- Job: the base of a small brick-built robot car; everything else is pinned to it or stands on it.
- Datum: its centre, with x across the car, y to the rear, z up. Neighbours meet it at z = ±4 and x = ±28 mm, and it stays within these planes.
- Two servos hang below on upright pins at (±24, ±16).
- A beam sits on top, on pins at (±8, −16). A castor hangs below, on pins at (±8, 16).
- An upright stands at each side, on pins along x at y = 0 and 8, z = 0.
- A cell holder rests on top at x = ±20 to ±26, y = −1.
- A flat lead of three 1.2 mm wires rises through the middle.
- Pins are 4.8 mm, reach 7.9 mm past the meeting plane and end in a 5.3 mm lip that needs an edge to catch.
- A stalled servo loads each of its pins with 1.5 N.
- Children reuse it indoors, so spare holes on the 8 mm grid are welcome.
- 20,000 a year.

The pins come from three directions, so I make a closed rectangle of rails, 55.8 × 39.8 × 7.8 mm, which leaves 0.1 to 0.2 mm to each pinned neighbour. The 40 × 24 mm window passes the lead.

Eight upright holes and twelve level ones cover the listed joints and leave spares. Each measures 4.85 mm at the middle of its rail. Recesses 6.2 mm across and 0.8 mm deep take the pins' collars and lips. On the level holes, grooves in the window's walls do this for the lips.

It is injection-moulded in ABS, which is stiff and tough enough for 1.5 N a pin and repeated building. The mould parts in the middle of the thickness, so the outside and the window are drafted both ways from there. Four slides form the holes and pockets in the sides. Pockets 3 mm deep between the holes thin the rails, so that they cool evenly and sink less.

The part in build123d (millimetres):

```python
"""Frame."""

from math import radians, tan
from build123d import *

PITCH = 8.0
BEAM_T = 7.8
HOLE_D, RECESS_D, RECESS_FLOOR_D, RECESS_H = 4.85, 6.2, 6.0, 0.8
RING_D, POCKET_H, POCKET_R = 7.0, 3.0, 0.25
POCKET_W = 5.2  # leaves a wall of 1.3 above and below each pocket
LEAD_IN, EDGE_R = 0.2, 0.25
DRAFT = 0.6
SLOPE = tan(radians(DRAFT))
FRAME_L, FRAME_W = 7 * PITCH - 0.2, 5 * PITCH - 0.2
FRAME_SLOT, FRAME_SLOT_AT = (1.2, 5.0), 4.1
END_POCKET_L, END_POCKET_AT = 3.0, 11.4


def rectangles(spots, w, h):
    with BuildSketch() as sketch:
        with Locations(*spots):
            Rectangle(w, h)
    return sketch.sketch


def waists(holes):
    """The hourglass pockets between neighbouring holes."""
    with BuildSketch() as sketch:
        for x, y in holes:
            for dx, dy, turn in ((PITCH, 0, 0), (0, PITCH, 90)):
                if (x + dx, y + dy) in holes:
                    with Locations((x + dx / 2, y + dy / 2)):
                        Rectangle(PITCH / 2, POCKET_W, rotation=turn)
        with Locations(*holes):
            Circle(RING_D / 2, mode=Mode.SUBTRACT)
        fillet(sketch.vertices(), POCKET_R)
    return sketch.sketch


def sink(sketch, face, depth, taper=DRAFT):
    """A pocket from the plane of a face."""
    extrude(face * sketch, amount=depth, dir=-face.z_dir, taper=taper, mode=Mode.SUBTRACT)


def both_faces(middle=Plane.XY, thickness=BEAM_T):
    """The two faces of a beam, each looking outward."""
    return [middle.offset(thickness / 2), Plane(middle.origin, middle.x_dir, -middle.z_dir).offset(thickness / 2)]


def brick_body(outline):
    """Drafted both ways from the middle of its thickness, with the edges of both faces blended."""
    extrude(outline, amount=BEAM_T / 2, both=True, taper=DRAFT)
    heights = edges().group_by(Axis.Z)
    fillet(heights[0] + heights[-1], EDGE_R)


def pin_holes(spots, middle=Plane.XY, thickness=BEAM_T, one_sided=False):
    """Brick pin holes: a drafted bore with a lead-in, and a recess for the pin's collar or lip at both mouths, or at the outer one only."""
    top, floor, r = thickness / 2, thickness / 2 - RECESS_H, HOLE_D / 2
    bore = r + (floor - LEAD_IN) * SLOPE
    mouth = [(bore, floor - LEAD_IN), (bore + LEAD_IN, floor), (RECESS_FLOOR_D / 2, floor), (RECESS_D / 2, top), (RECESS_D / 2, top + 0.1), (0, top + 0.1)]
    far = [(0, -top), (r - top * SLOPE, -top)] if one_sided else [*[(x, -z) for x, z in reversed(mouth)], (r, 0)]
    section = turned([*far, *mouth], Plane(middle.origin, middle.x_dir, -middle.y_dir))
    hole = Solid.revolve(section.face(), 360, Axis(middle.origin, middle.z_dir))
    add([Pos(middle.x_dir * x + middle.y_dir * y) * hole for x, y in spots], mode=Mode.SUBTRACT)


def row(count):
    return [(k - (count - 1) / 2) * PITCH for k in range(count)]


def turned(points, plane=Plane.XZ):
    """A half section (radius, height) to revolve."""
    with BuildSketch() as sketch:
        Polygon(*points, align=None)
    return plane * sketch.sketch


long_x, short_x = FRAME_W / 2 - BEAM_T / 2, FRAME_L / 2 - BEAM_T / 2
upright = [(x, y) for x in row(7)[::2] for y in (-long_x, long_x)]
with BuildPart() as frame:
    with BuildSketch(mode=Mode.PRIVATE) as outline:
        RectangleRounded(FRAME_L, FRAME_W, BEAM_T / 2)
    brick_body(outline.sketch)
    with BuildSketch():  # the window, with a groove at each inner mouth for the pin's lip
        Rectangle(FRAME_L - 2 * BEAM_T, FRAME_W - 2 * BEAM_T)
        with Locations(*[(x, 0) for x in row(5)[::2]]):
            Rectangle(RECESS_D, FRAME_W - 2 * BEAM_T + 2 * RECESS_H)
        with Locations(*[(0, y) for y in row(3)]):
            Rectangle(FRAME_L - 2 * BEAM_T + 2 * RECESS_H, RECESS_D)
    extrude(amount=BEAM_T / 2, both=True, taper=-DRAFT, mode=Mode.SUBTRACT)
    pin_holes(upright)
    for face in both_faces():
        sink(rectangles([(x + s * FRAME_SLOT_AT, y) for x, y in upright for s in (-1, 1) if abs(x + s * FRAME_SLOT_AT) < short_x], *FRAME_SLOT), face, POCKET_H)
    for s in (-1, 1):
        pin_holes([(x, 0) for x in row(5)[::2]], Plane((0, s * long_x, 0), (1, 0, 0), (0, s, 0)), one_sided=True)
        side = Plane((s * short_x, 0, 0), (0, 1, 0), (s, 0, 0))
        pin_holes([(y, 0) for y in row(3)], side, one_sided=True)
        sink(waists([(y, 0) for y in row(3)]), side.offset(BEAM_T / 2), POCKET_H)
        with BuildSketch(mode=Mode.PRIVATE) as ends:
            with Locations((-END_POCKET_AT, 0), (END_POCKET_AT, 0)):
                Rectangle(END_POCKET_L, POCKET_W)
            with Locations((-PITCH, 0), (PITCH, 0)):
                Circle(RING_D / 2, mode=Mode.SUBTRACT)
        sink(ends.sketch, side.offset(BEAM_T / 2), POCKET_H)

result = frame.part
```
